The adjusting slide of a die casting sprayer has to be closed along each side against release-agent mist, between two end plates 22 mm thick whose outer faces are 558 mm apart. Measured up from the bed below, each plate's side face has M4 holes at 12 and 40 mm, in the middle of its thickness; a saddle passes overhead with its underside at 62 mm, and bearing blocks travel 12 mm inside the side faces. The closure carries no load, is touched by bare hands when it is taken off for service, and is needed 600 times a year.

This is a splash guard that spans 514 mm between supports and carries nothing, so a flat strip of 2 mm DC01 is enough. It is laser-cut and powder-coated against the wet mist. The length is 558 mm, flush with the end plates' outer faces. The height is 49 mm: the lower edge stands 1 mm above the bed, so the strip can't rest on it and miss its screws, and the upper edge ends 12 mm under the passing saddle. Four 4.5 mm holes, 536 mm apart along the strip, match the M4 threads. The bearing blocks stay 12 mm inside, so the strip needs no bend or joggle. Corners have a 2 mm radius, and the rim is broken 0.3 mm on both faces, for the hands and so that the coating holds on the edge.

The part in build123d (millimetres):

```python
"""Side strip, drawn flat about its middle: x runs along the slide, y up.

STRIP_Z and STRIP_SCREW_Z are heights from a level 36 mm below the bed's top face.
"""

from build123d import *

SIDES = (-1, 1)
SHEET = 2
EDGE_BREAK = 0.3  # brushed off the rim, on both faces
CLEAR = {3: 3.4, 4: 4.5, 5: 5.5, 6: 6.6, 8: 9, 10: 11, 12: 13.5, 16: 17.5}
BED_FRONT = -298
BED_REAR = 216
END_T = 22
SLIDE_L = BED_REAR - BED_FRONT + 2 * END_T
STRIP_Z = 37
STRIP_H = 49
STRIP_SCREW_Z = (48, 76)
STRIP_SCREWS = [(s * (SLIDE_L - END_T) / 2, z) for s in SIDES for z in STRIP_SCREW_Z]


def moved(spots, a, b):
    return [(p + a, q + b) for p, q in spots]


def flat_sheet(width, height, thickness=SHEET, radius=2, holes=(), d=CLEAR[4]):
    with BuildPart() as part:
        with BuildSketch():
            RectangleRounded(width, height, radius)
            if holes:
                with Locations(*holes):
                    Circle(d / 2, mode=Mode.SUBTRACT)
        extrude(amount=thickness)
    return part.part


def break_rim(*levels):
    """Breaks the outline's edge on a sheet's lower (0) or upper (-1) face."""
    chamfer([edge for level in levels for edge in faces().sort_by(Axis.Z)[level].outer_wire().edges()], EDGE_BREAK)


def panel(*sizes, **words):
    """A flat cover, its rim broken on both faces."""
    with BuildPart() as part:
        add(flat_sheet(*sizes, **words))
        break_rim(0, -1)
    return part.part


result = panel(SLIDE_L, STRIP_H, holes=moved(STRIP_SCREWS, 0, -STRIP_Z - STRIP_H / 2))
```
